A 16 g flight camera sits between two aluminium side plates on a drone. We want a soft liner on each side, 2,000 a year, one shape for both.

- Gap between camera and side plate: 1.2 mm.
- The camera turns through 35 degrees about an axis square to the plates. With its screws eased it should move under a fingertip, yet not flop; tightened, it stays put.
- Its two M2 screws sit 8 mm either side of the axis and travel in arc slots 2.2 mm wide in the side plate.
- The side plate is 2.2 mm thick there. It has a round-ended window, 11.9 x 6.4 mm: one end is centred on the axis, and it points midway between the arc slots.
- The liner must stay in place during assembly without glue.
- Some pilots fit a camera with only one M2 screw a side; allow for it.

Fingertip friction is the hard part. A flat liner that filled the gap would press over its whole face, and small errors in thickness would change the drag a great deal. So the disc is 1.1 mm thick, 0.1 mm clear of the camera, and only a raised ring touches. The ring is 11.8 mm across and 0.8 mm wide, and it is squeezed by 0.1 mm.

Silicone is soft and stands weather. It is pressed in a two-plate mould, which forms ring, slots and boss together.

The disc is 21 mm across and leaves 1.4 mm of rubber outside the screws' arc slots. On the other face, a boss 2.2 mm high fills the side plate's window; it holds the liner in place and stops it turning with the camera. Its end is chamfered 0.4 mm to enter easily. Two 1.8 mm holes through the boss, one on the axis and one 4.3 mm along, take the screw of a single-screw camera. Its 3.8 mm head alone would sink into the rubber and not clamp the side plate, as the window is 6.4 mm wide. Such a camera therefore needs an 8 mm washer under each head, which bears on the plate 0.8 mm either side of the window. The shape is symmetrical about the boss's length, so it fits either side.

The part in build123d (millimetres):

```python
"""Camera damper. Silicone liner between cheek and camera; its boss fills the cheek's window and takes single-screw cameras."""

import math
from build123d import *

M2_HOLE = 2.2
LEAD_IN = 0.4  # at the mouth of what takes a part, or on the end that enters
TILT_LOW = 10
TILT_HIGH = 45
CAMERA_W, CAMERA_SCREWS = 20, 16  # O4 Pro camera: 25.5 x 20 x 23.3, two M2 a side, 16 apart
CHEEK_IN = 11.2
WEB_T = 2.2
DAMPER_D, DAMPER_PLAY = 21, 0.1
DAMPER_T = CHEEK_IN - CAMERA_W / 2 - DAMPER_PLAY
BEAD_D, BEAD_W, BEAD_SQUEEZE = 11, 0.8, 0.1  # with its screws eased, the camera drags on this ring alone
BOSS_L, BOSS_W, BOSS_HOLES, BOSS_HOLE = 5.5, 6.4, 4.3, 1.8


def slot(start, end, width):
    """A round-ended slot between two centres."""
    run = Vector(*end) - Vector(*start)
    with BuildSketch() as sketch:
        with Locations(Vector(*start) + run / 2):
            SlotCenterToCenter(run.length, width, rotation=math.degrees(math.atan2(run.Y, run.X)))
    return sketch.face()


def tilt_slots(middle):
    """The two arcs that the camera's screws run in, about the origin."""
    sweep = TILT_HIGH - TILT_LOW
    with BuildSketch() as sketch:
        for side in (90, -90):
            with BuildLine(mode=Mode.PRIVATE) as path:
                CenterArc((0, 0), CAMERA_SCREWS / 2, middle + side - sweep / 2, sweep)
            SlotArc(path.edge(), M2_HOLE)
    return sketch.sketch


def boss_outline(angle):
    return slot((0, 0), (BOSS_L * math.cos(math.radians(angle)), BOSS_L * math.sin(math.radians(angle))), BOSS_W)


with BuildPart() as damper:
    with BuildSketch():
        Circle(DAMPER_D / 2)
        add(tilt_slots(0), mode=Mode.SUBTRACT)
    extrude(amount=-DAMPER_T)
    with BuildSketch(Plane.XY.offset(-DAMPER_T)):
        Circle((BEAD_D + BEAD_W) / 2)
        Circle((BEAD_D - BEAD_W) / 2, mode=Mode.SUBTRACT)
    extrude(amount=-DAMPER_PLAY - BEAD_SQUEEZE)
    with BuildSketch():
        add(boss_outline(0))
    extrude(amount=WEB_T)
    chamfer(damper.edges().group_by(Axis.Z)[-1], LEAD_IN)
    with Locations((0, 0), (BOSS_HOLES, 0)):
        Hole(BOSS_HOLE / 2)

result = damper.part
```
